- Carries 0.6 kg of switchgear behind a hoist's brake, and the wires to it.
- Datum: the brake's axis; places are (across, up) in mm.
- Stands on three M6 pillars at a radius of 58, at 0°, 120° and 240°, 18 mm behind the magnet.
- M4 screws from behind: contactor rail (61, 42), (-9, 42); relay rail (30, -13), (30, -49); rectifier (-4, 1), (-40, 1); earth (76, -26).
- The brake's leads come through at (-28, -24), in a grommet for a 10 mm hole.
- A 12 mm wire loom runs lengthwise past (96, 0). It must be tied there, and its branches near the panel's edges, without threading it through anything.
- Keep clear of travelling nuts, which reach in to -56 across, cover posts 10 mm thick at (89, ±62), and the cover, 85 above and below.
- 12,000 a year.

Everything here is light, so the panel is mainly a carrier of threads and tie points. The aim is to need no loose nuts or clips.

It is 2 mm DC01, made in a progressive die and zinc plated. Two millimetres hold fewer than three turns of M4, so each of the seven threads has a collar drawn 1.6 mm out of the sheet: 3.6 / 0.7 gives five turns.

The outline is 132 x 152 mm. Its near edge, at -48, passes the nuts with 8 mm to spare, and the corners beside the cover posts are cut off at a slant.

The loom passes outside the edge. A tab, 14 mm wide, is bent forward there with its face at 90 mm, where the 12 mm loom lies against it. Notches on both sides keep the tie from sliding. Four bridges, lanced 4 mm out of the sheet, leave 2 mm under them for the ties of the branches. So the loom comes away whole once its ties are cut and its ends unclamped.

CAD program (CadQuery, mm):

```python
"""Control panel. The loom passes round its edge, so that it is fitted and taken off without threading.

The brake's axis is at (14, 0) here, so places read 14 more across than from that axis."""

import math
import cadquery as cq

DRIVE_Y = 14  # the brake's axis, across from the origin
DRIVE = (DRIVE_Y, 0)
STUD_R = 58
PANEL_T = 2
RAIL = (40, 42)
RAIL_HOLES = 70
RELAY_RAIL = (44, -31)
RELAY_RAIL_HOLES = 36
RECTIFIER = (-8, 1)
RECTIFIER_HOLES = 36
PANEL_EARTH = (90, -26)
COIL_WAY = (-14, -24)
GROMMET_HOLE = 10
BRIDGE_SIZE, BRIDGES = (22, 4, 4), [((91, 30), 90), ((60, -66), 0), ((-14, -66), 0), ((-27, 40), 90)]
PANEL_SIDE, TAB_WIDTH, TAB_LENGTH, TAB_R, TAB_NOTCH = 98, 14, 22, 1, (12, 18, 2.5)  # the notches' start, end and depth
CLEAR = {3: 3.4, 4: 4.5, 5: 5.5, 6: 6.6, 8: 9}
COLLAR = (6, 1.6)  # outside and height of the collar that is drawn out of sheet for an M4 thread


def polar(r, angle, about=(0, 0)):
    return about[0] + r * math.cos(math.radians(angle)), about[1] + r * math.sin(math.radians(angle))


def around(r, count, start=0, about=(0, 0)):
    return [polar(r, start + 360 * k / count, about) for k in range(count)]


def beside(spot, offsets):
    return [(spot[0] + a, spot[1] + b) for a, b in offsets]


STUDS = around(STUD_R, 3)
RAIL_SCREWS = beside(RAIL, around(RAIL_HOLES / 2, 2)) + beside(RELAY_RAIL, around(RELAY_RAIL_HOLES / 2, 2, 90))
RECTIFIER_SCREWS = beside(RECTIFIER, around(RECTIFIER_HOLES / 2, 2))
PANEL_SCREWS = RAIL_SCREWS + RECTIFIER_SCREWS


def slope(angle):
    return math.tan(math.radians(angle))


PANEL_EDGE = [(PANEL_SIDE, 48), (88, 76), (-34, 76), (-34, -76), (72, -76), (PANEL_SIDE, -48)]
TAB_FACE = PANEL_SIDE + 3 * PANEL_T

(length, width, high), t, half = BRIDGE_SIZE, PANEL_T, TAB_WIDTH / 2
ramps = [(-length / 2, 0), (high - length / 2, -high), (length / 2 - high, -high), (length / 2, 0)]
inner, outer = ([(x + side * math.copysign(t / 2 * slope(22.5), x), z - drop) for x, z in ramps] for side, drop in ((-1, 0), (1, t)))
bridge = cq.Workplane("XZ").polyline(inner + outer[::-1]).close().extrude(width / 2, both=True)
opening = cq.Workplane("XY").rect(length, width).extrude(-t)

# The tab is bent up with an inside radius of one thickness
tab = (
    cq.Workplane("XZ")
    .moveTo(PANEL_SIDE, -t)
    .lineTo(TAB_FACE - 2 * t, -t)
    .tangentArcPoint((TAB_FACE, t), relative=False)
    .lineTo(TAB_FACE, TAB_LENGTH)
    .lineTo(TAB_FACE - t, TAB_LENGTH)
    .lineTo(TAB_FACE - t, t)
    .tangentArcPoint((TAB_FACE - 2 * t, 0), relative=False)
    .lineTo(PANEL_SIDE, 0)
    .close()
    .extrude(half, both=True)
)
notch_start, notch_end, notch_depth = TAB_NOTCH
notch_y = (half - notch_depth + TAB_WIDTH) / 2
notches = (
    cq.Workplane("YZ", origin=(TAB_FACE - t, 0, 0))
    .pushPoints([(side * notch_y, (notch_start + notch_end) / 2) for side in (-1, 1)])
    .rect(TAB_WIDTH - half + notch_depth, notch_end - notch_start)
    .extrude(t)
)
tab = (
    tab.cut(notches)
    .edges("|X")
    .edges(cq.selectors.BoxSelector(
        (TAB_FACE - t - 1, -TAB_WIDTH, notch_start - 1), (TAB_FACE + 1, TAB_WIDTH, TAB_LENGTH + 1)
    ))
    .fillet(TAB_R)
)

part = (
    cq.Workplane("XY")
    .polyline(PANEL_EDGE)
    .close()
    .extrude(-t)
    .edges("|Z")
    .fillet(4)
    .union(tab)
    .edges("|Z")
    .edges(cq.selectors.BoxSelector((PANEL_SIDE - 1, -TAB_WIDTH, -t - 1), (PANEL_SIDE + 1, TAB_WIDTH, 1)))
    .fillet(TAB_R)
)
for spot, turn in BRIDGES:
    part = part.cut(opening.rotate((0, 0, 0), (0, 0, 1), turn).translate((*spot, 0)))
    part = part.union(bridge.rotate((0, 0, 0), (0, 0, 1), turn).translate((*spot, 0)))

stud_holes = cq.Workplane("XY").pushPoints(beside(DRIVE, STUDS)).circle(CLEAR[6] / 2).extrude(-t)
collars = cq.Workplane("XY").pushPoints(PANEL_SCREWS + [PANEL_EARTH]).circle(COLLAR[0] / 2).extrude(COLLAR[1])
screw_holes = (
    cq.Workplane("XY", origin=(0, 0, COLLAR[1]))
    .pushPoints(PANEL_SCREWS + [PANEL_EARTH])
    .circle(4 / 2)
    .extrude(-COLLAR[1] - t)
)
grommet_hole = cq.Workplane("XY").center(*COIL_WAY).circle(GROMMET_HOLE / 2).extrude(-t)

result = part.cut(stud_holes).union(collars).cut(screw_holes).cut(grommet_hole)
```
